One piece has to close the inner end of a bellows in a variable vacuum capacitor, and join the sliding stem to the moving electrodes. Air is inside the bellows, vacuum outside, and there is no pump.

Datum: the bellows' inner end. Plus is toward the electrodes.

- **Bellows:** 29 mm bore, 43 mm outside, ending in a plain cuff 2 mm long. Its folds must not bow sideways.
- **Stem:** 19.98 mm across, ending at -3.5 mm. An M5 screw comes through it to +11.5 mm.
- **Guide tube:** comes as near as -7.5 mm.
- **Cone:** 0.8 mm copper with a 20 mm hole; its flat back, 37 mm across, is at +1 mm.
- **Electrode cups:** ten, with 16 mm holes; their floors fill +7.5 to +10.5 mm.
- **Live post on the axis:** as near as +24.5 mm, at 5 kV peak.

The pull is 90 to 130 N; design for 210 N. It also conducts 15 A rms from bellows to cone. We make 500 a year.

Everything here is round and on one axis, so I turn the seat from oxygen-free copper bar. It carries the current and takes the brazes to bellows, cone and cups.

From the stem side:

- **Hub:** 28.2 mm across, 0.4 mm inside the folds, so it keeps them from bowing. It stops 1 mm short of the guide tube.
- **Cuff seat:** 28.94 mm, with 0.03 mm all round for braze, up to a rim 42 mm across and 1 mm thick. The cone stands on the rim's other face.
- **Neck and post:** 19.94 mm centres the cone, 15.94 mm the cups.

A 20 mm pilot, 3 mm deep, centres the stem. The M5 thread beyond it gives the screw 15 mm of grip, three diameters, because brazing leaves the copper soft.

That hole must stay blind, or air would reach the vacuum. So the post is 10 mm long, though the cups need only 3 mm, and 1.7 mm of solid copper closes it beyond the drill point. It still ends 7 mm from the live post.

CAD program (OpenSCAD, mm):

```openscad
// Seat. Closes the bellows, takes the stem and centres the moving nest.
// Z = 0 is the hub's face, at -6.5 mm from the bellows' inner end; Z points to the electrodes.
// Names in _X are places along the whole capacitor, from its mount's front face.

$fn = 96;

M5 = 5;
PITCH = 0.8;  // of the M5 thread
DRIVE_CAP_X = 3;
CUP_HOLE = 16;
MOVING_X = 74.5;  // back of the moving nest
BRAZE_PLAY = 0.06;
POST_D = CUP_HOLE - BRAZE_PLAY;
BELLOWS_L = 63;
BELLOWS_BORE = 29;
// each cuff laps a spigot, up to a rim
CUFF_L = 2;
CUFF_SEAT = BELLOWS_BORE - BRAZE_PLAY;
CUFF_RIM_D = 42;
CUFF_RIM_T = 1;
BELLOWS_X = DRIVE_CAP_X + CUFF_RIM_T;
CONE_HOLE = 20;
EDGE = 0.5;
GUIDE_D = BELLOWS_BORE - 0.8;  // the guide and the seat's hub keep the folds from bowing
SEAT_L = 14;
SEAT_POST_L = 10;
SEAT_X = MOVING_X - SEAT_L;
SEAT_NECK_D = CONE_HOLE - BRAZE_PLAY;
SEAT_RIM_AT = BELLOWS_X + BELLOWS_L - SEAT_X;
// depths from the hub's face
SEAT_PILOT = 3;
SEAT_THREAD = 19.5;
SEAT_DRILL = 21;
STEM_D = 20;
eps = 0.01;

// A solid of revolution about Z from [radius, height] corners.
module turned(points) {
    rotate_extrude() polygon(points);
}

function drill_point(d) = d / 2 / tan(59);

module blind_hole(d, depth) {
    turned([[0, -eps], [d / 2, -eps], [d / 2, depth], [0, depth + drill_point(d)]]);
}

hub = GUIDE_D / 2;
cuff = SEAT_RIM_AT - CUFF_L;
rim = SEAT_RIM_AT + CUFF_RIM_T;
top = SEAT_L + SEAT_POST_L;

module seat() {
    difference() {
        turned([
            [0, 0], [hub - EDGE, 0], [hub, 2 * EDGE],
            [hub, cuff - EDGE], [CUFF_SEAT / 2, cuff], [CUFF_SEAT / 2, SEAT_RIM_AT],
            [CUFF_RIM_D / 2, SEAT_RIM_AT], [CUFF_RIM_D / 2, rim],
            [SEAT_NECK_D / 2, rim], [SEAT_NECK_D / 2, SEAT_L],
            [POST_D / 2, SEAT_L], [POST_D / 2, top - EDGE],
            [POST_D / 2 - EDGE, top], [0, top]
        ]);
        translate([0, 0, -eps]) {
            cylinder(d = STEM_D, h = SEAT_PILOT + eps);
            cylinder(d = M5, h = SEAT_THREAD + eps);
        }
        blind_hole(M5 - PITCH, SEAT_DRILL);
    }
}

seat();
```
